This piece is the middle of a diffusion pump's vacuum body. Heights are in mm from its lower joint, on the pump's axis.

- Lower neighbour: a 304L tube, 154 outside and 150 inside, ending at 0.
- Upper neighbour: a 304L shell, 252 outside and 248 inside, starting at 222.
- Vapour leaves ring lips of about 62, 45 and 28 radius at heights 20, 84 and 148. The gap from lip to wall must widen from each to the next.
- Two parallel 10 mm water tubes enter at height 206, 15 either side of a radial line. The gap round each may be 0.2 at most, for a vacuum-tight joint.
- A 10 mm cooling tube is wound on the outside and must follow the surface.
- Load: 1 bar from outside, vacuum and oil vapour inside.
- 300 a year, without press tools.

The two joints fix the end diameters; the wall between them is free. At 300 a year without press tools, spinning from 304L sheet suits a round, open shape, and the steel welds to both neighbours.

The wall is 2 mm, like theirs. Taken as a long tube of 125 mm radius it buckles at 193,000 / 3.64 × (2/125)³ = 0.22 MPa, about twice the load.

The flare starts 2.5 mm up and widens at 18 degrees to the full bore. The gaps from lip to wall come to about 15, 53 and 91 mm. Both bends have a 60 mm radius, which the metal can follow on the former and the cooling tube can follow outside.

The top 49 mm is a plain cylinder, so the two water tubes pass through a wall without slope. Their holes are 10.3 mm, which leaves 0.15 mm all round.

The part in build123d (millimetres):

```python
"""Cone."""

from build123d import *

WALL = 2
WINDOW_PLAY = 0.3
BOILER_R = 77
BULGE_R = 126
CONE_Z = 244
SHOULDER_Z = 466
FLARE_Z, BULGE_Z, CONE_BLEND = 256, 407, 60
WATER_D = 10
LOOP_AZ = 45
LOOP_Z = 450
LOOP_R = 15


def radial(azimuth, r, z):
    """A place whose z axis points away from the pump's axis, with y up."""
    return Rot(0, 0, azimuth) * Pos(r, 0, z) * Plane.YZ.location


def mandrel(points, blend):
    with BuildLine() as line:
        FilletPolyline(*points, radius=blend)
    return line.wire()


def spun(inside, t):
    with BuildPart() as shell:
        with BuildSketch(Plane.XZ):
            with BuildLine():
                add(inside)
                offset(amount=t, side=Side.RIGHT)
            make_face()
        revolve(axis=Axis.Z)
    return shell.part


CONE = mandrel([(BOILER_R - WALL, 0), (BOILER_R - WALL, FLARE_Z - CONE_Z), (BULGE_R - WALL, BULGE_Z - CONE_Z),
                (BULGE_R - WALL, SHOULDER_Z - CONE_Z)], CONE_BLEND)
LOOP_HOLES = [radial(LOOP_AZ, BULGE_R, LOOP_Z - CONE_Z) * Pos(x, 0) for x in (-LOOP_R, LOOP_R)]

with BuildPart() as cone:
    add(spun(CONE, WALL))
    with Locations(*LOOP_HOLES):
        Hole((WATER_D + WINDOW_PLAY) / 2, 8)  # for the baffle's water loop

result = cone.part
```
